This section divides a thin servo: gears above, motor and electronics below. Datum: middle of its lower face, z up.

- Outline 30.1 × 10 mm, R1; joints at z 0 and 7.9. Four M1.6 screws pass, pattern 27.3 × 7.2.
- Motor Ø10, x 6.8, face at z 6.9; its Ø2.86 pinion passes upward.
- Output shaft, x −8.8: bearing 2 × 6 × 2.5, top z 7.3, 60 N. Sensor below it, Ø7.5 with a square side 5 mm toward +x, corners R1.6, z 1.3 to 4.3, and a Ø5.95 pilot above, up to the bearing at z 4.8; must not turn.
- Stop pin Ø1.5 on that shaft, radius 2.5, toward −x at mid-travel, lower end z 10.4, wheel above from z 12.0: arrest it at ±80°, 276 N.
- Bush Ø2.5, x −3.1, z 6.28 to 8.28; wheels up to Ø8.76 above.
- Gear pin Ø0.99, x 2.3, tip z 6.95, needs steadying; Ø7.26 wheel from z 7.6.
- Lid cavity: 9 wide, round ends centred at x ±8.8.
- Board tab 3 × 1.2, x −1.2, y 2.4, up to z 4.5.
- Lower section: locate sideways.
- 5,000 yearly.

Everything hangs on one deck, 1 mm thick over the motor: it holds the lower ends of the three gear axes, and the motor beside them. It is milled from 6061-T6, worked from above and below.

A tower 3.9 mm high fills the output end of the lid's cavity with 0.03 mm of play. It guides the lid before the gear pin and the bushed shaft meet their seats, and carries the stop track: 2 mm wide, 1.6 deep. It is hollowed to R4.6 for the wheels at x −3.1. A 1 mm spigot locates the other end.

The first wheel sits partly below the deck, in a well 0.42 mm deep. The 0.58 mm left there steadies the pin's tip in a 1 mm hole.

Below, the bearing seats against a 0.6 mm ledge, relieved over the inner ring. The sensor's pocket copies its square side, so it cannot turn. The motor bore is 10.05 mm in a 10 mm body, hence a 3 mm window in each face. Two 0.6 mm tongues locate the lower section.

The model, in build123d:

```python
"""Middle case. Gear deck, with the motor, the potentiometer and the board under it. Origin: middle of its lower seam."""

from math import degrees
from build123d import *

BODY_L, BODY_T, CORNER_R, EDGE_BREAK = 30.1, 10, 1, 0.15
MIDDLE_H = 7.9
WINDOW_W = 3
DECK_T = 1
SCREW_PITCH_X = 27.3
SCREW_PITCH_Y = 7.2
SCREW_HOLE_D = 1.7
MODULE = 0.3
PINION_TEETH = {1: 7, 2: 8, 3: 10, 4: 10, 5: 10}
WHEEL_TEETH = {1: 23, 2: 28, 3: 26, 4: 26, 5: 28}
FACE_W = {1: 0.6, 2: 0.6, 3: 0.9, 4: 1.5, 5: 3.3}
FIRST_LEVEL, LEVEL_GAP, END_FLOAT = -0.3, 0.2, 0.02  # float at each thrust face; at worst 0.12 stays between two wheels
LEVEL = {mesh: FIRST_LEVEL + sum(FACE_W[k] + LEVEL_GAP for k in range(1, mesh)) for mesh in FACE_W}  # over the deck
CENTRES = {mesh: MODULE * (PINION_TEETH[mesh] + WHEEL_TEETH[mesh]) / 2 for mesh in FACE_W}
OUTPUT_X = -8.8
AXIS_B_X = OUTPUT_X + CENTRES[5]
AXIS_A_X = AXIS_B_X + CENTRES[2]
MOTOR_X = AXIS_A_X + CENTRES[1]
BORE_A = 1
LEAD_IN = 0.1
BUSH_D = 2.5
BUSH_L = 2
SHIM_T = 0.1
LOWER_BEARING = (2, 6, 2.5, 3.1, 4.9)  # MR62
HOUSING_GRIP = 0.01
STOP_ANGLE = 80
STOP_R = 2.5
STOP_PIN_D = 1.5
TRACK_W, TRACK_DEPTH, TRACK_EYE_D = 2, 1.6, 3.9  # the track clears the coiled pin's free end, which springs open
ROOM_R = 4.5
RING_RELIEF, MOUTH = 0.1, 0.2
TOWER_H, TOWER_L, TOWER_CLEAR_R = LEVEL[5] - LEVEL_GAP, 3.1, 4.6
SPIGOT_X, SPIGOT_H, SPIGOT_PLAY = 9, 1, 0.03
WELL_R, WELL_FLOOR = 3.9, LEVEL[1] - END_FLOAT - SHIM_T  # room in the deck for the first wheel
BUSH_TOP = LEVEL[2] - END_FLOAT - SHIM_T
PINION_HOLE_D, SHANK_HOLE_D, LEDGE_T = 3.4, 2.8, 0.6
TONGUE_H, POT_PILOT_H = 0.6, 0.5
POT_SEAT = -LEDGE_T - LOWER_BEARING[2] - POT_PILOT_H
SLOT_L, SLOT_W, SLOT_DEPTH = 3.8, 1.5, 4.5  # for the board's tab
MOTOR_BORE_D = 10.05
BAY_X = -5.5
BAY_L = 12.2
BAY_W = 8.6
BAY_R = 1.6
END_POCKET_X, END_POCKET_L, END_POCKET_W = 12, 4.6, 4
KEYWAY_X, KEYWAY_W, KEYWAY_L = -13.6, 1.6, 4.4
POT_W, POT_TONGUE, POT_H, POT_PLAY = 7.5, 5, 3, 0.05
BOARD_W = 11.6
BOARD_Y = 2.4
TAB_W = 3
SLOT_X = BAY_X + (BOARD_W - TAB_W) / 2
FROM_BELOW = (Align.CENTER, Align.CENTER, Align.MIN)
FROM_ABOVE = (Align.CENTER, Align.CENTER, Align.MAX)


def gear_room(inset=0):
    with BuildSketch() as room:
        SlotCenterToCenter(-2 * OUTPUT_X, 2 * (ROOM_R - inset))
    return room.sketch


def tower_outline():
    """Fits the output end of the gear room, and is hollowed for the second and fourth wheels."""
    with BuildSketch() as tower:
        add(gear_room(SPIGOT_PLAY))
        with Locations((OUTPUT_X + TOWER_L, 0)):
            Rectangle(BODY_L, BODY_T, align=(Align.MIN, Align.CENTER), mode=Mode.SUBTRACT)
        with Locations((AXIS_B_X, 0)):
            Circle(TOWER_CLEAR_R, mode=Mode.SUBTRACT)
    return tower.sketch


def spigot_outline():
    """Fits the motor end of the gear room."""
    with BuildSketch() as spigot:
        add(gear_room(SPIGOT_PLAY))
        with Locations((SPIGOT_X, 0)):
            Rectangle(BODY_L, BODY_T, align=(Align.MAX, Align.CENTER), mode=Mode.SUBTRACT)
    return spigot.sketch


def track_outline():
    """The stop pin meets its ends at STOP_ANGLE to either side."""
    reach = STOP_ANGLE - degrees((TRACK_W - STOP_PIN_D) / 2 / STOP_R)
    with BuildSketch() as track:
        with BuildLine(mode=Mode.PRIVATE) as way:
            CenterArc((OUTPUT_X, 0), STOP_R, 180 - reach, 2 * reach)
        SlotArc(way.edge(), TRACK_W)
    return track.sketch


def bay_outline(inset=0):
    with BuildSketch() as bay:
        with Locations((BAY_X, 0)):
            RectangleRounded(BAY_L - 2 * inset, BAY_W - 2 * inset, BAY_R - inset)
    return bay.sketch


def slot_outline():
    with BuildSketch() as slot:
        with Locations((SLOT_X, BOARD_Y)):
            SlotOverall(SLOT_L, SLOT_W)
    return slot.sketch


def keyway_outline(inset=0):
    with BuildSketch() as keyway:
        with Locations((KEYWAY_X, 0)):
            SlotOverall(KEYWAY_L - 2 * inset, KEYWAY_W - 2 * inset, rotation=90)
    return keyway.sketch


def end_pocket_outline(inset=0):
    with BuildSketch() as pocket:
        with Locations((END_POCKET_X, 0)):
            RectangleRounded(END_POCKET_L - 2 * inset, END_POCKET_W - 2 * inset, BAY_R - inset)
    return pocket.sketch


def pot_outline(play=0):
    with BuildSketch() as outline:
        Circle(POT_W / 2 + play)
        Rectangle(POT_TONGUE + play, POT_W + 2 * play, align=(Align.MIN, Align.CENTER))
        fillet(outline.vertices().group_by(Axis.X)[-1], BAY_R)
    return outline.sketch


deck, pocket_h = Plane.XY.offset(MIDDLE_H), MIDDLE_H + POT_SEAT
with BuildPart() as case:
    with BuildSketch():
        RectangleRounded(BODY_L, BODY_T, CORNER_R)
    extrude(amount=MIDDLE_H)

    # Spigot and tower locate the top case; the tower enters it before gear shaft and pin reach their seats
    for outline, height in ((spigot_outline(), SPIGOT_H), (tower_outline(), TOWER_H)):
        extrude(deck * outline, height, dir=(0, 0, 1))
        chamfer(case.edges().group_by(Axis.Z)[-1], MOUTH)

    # Track for the stop pin, and a well for the first wheel
    with BuildSketch(deck.offset(TOWER_H)):
        add(track_outline())
        with Locations((OUTPUT_X, 0)):
            Circle(TRACK_EYE_D / 2)
    extrude(amount=-TRACK_DEPTH, mode=Mode.SUBTRACT)
    with Locations((AXIS_A_X, 0, MIDDLE_H)):
        Cylinder(WELL_R, -WELL_FLOOR, align=FROM_ABOVE, mode=Mode.SUBTRACT)

    # Two tongues locate it on the bottom case
    extrude(keyway_outline(SPIGOT_PLAY) + end_pocket_outline(SPIGOT_PLAY), TONGUE_H, dir=(0, 0, -1))
    chamfer(case.edges().group_by(Axis.Z)[0], EDGE_BREAK)

    with BuildSketch(Plane.XY.offset(MIDDLE_H - DECK_T)):
        with Locations((MOTOR_X, 0)):
            Circle(MOTOR_BORE_D / 2)
            Rectangle(WINDOW_W, 2 * BODY_T)
    extrude(amount=-MIDDLE_H, mode=Mode.SUBTRACT)

    # Wire bay, the potentiometer's keyed pocket and the slot that holds the board
    extrude(bay_outline(), pocket_h - POT_H, dir=(0, 0, 1), mode=Mode.SUBTRACT)
    extrude(Pos(OUTPUT_X, 0) * pot_outline(POT_PLAY), pocket_h, dir=(0, 0, 1), mode=Mode.SUBTRACT)
    extrude(slot_outline(), SLOT_DEPTH, dir=(0, 0, 1), mode=Mode.SUBTRACT)

    # Bearing seat, open to the pocket and relieved over the inner ring
    _, outside, width, _, ring_bore = LOWER_BEARING
    with Locations((OUTPUT_X, 0, pocket_h)):
        Cylinder((outside - HOUSING_GRIP) / 2, POT_PILOT_H + width, align=FROM_BELOW, mode=Mode.SUBTRACT)
        Cone(outside / 2 + MOUTH, outside / 2 - MOUTH, 2 * MOUTH, align=FROM_BELOW, mode=Mode.SUBTRACT)
        Cylinder(ring_bore / 2, POT_PILOT_H + width + RING_RELIEF, align=FROM_BELOW, mode=Mode.SUBTRACT)
        Hole(SHANK_HOLE_D / 2)

    # Seat of the lower bush, a steady for the gear pin's tip, and ways for pinion and screws
    with Locations((AXIS_B_X, 0, MIDDLE_H)):
        CounterSinkHole(BUSH_D / 2, BUSH_D / 2 + LEAD_IN, BUSH_L - BUSH_TOP, 90)
    with Locations((AXIS_A_X, 0, MIDDLE_H + WELL_FLOOR)):
        CounterSinkHole(BORE_A / 2, BORE_A / 2 + LEAD_IN, DECK_T, 90)
    with Locations((MOTOR_X, 0)):
        Hole(PINION_HOLE_D / 2)
    with GridLocations(SCREW_PITCH_X, SCREW_PITCH_Y, 2, 2):
        Hole(SCREW_HOLE_D / 2)

result = case.part
```
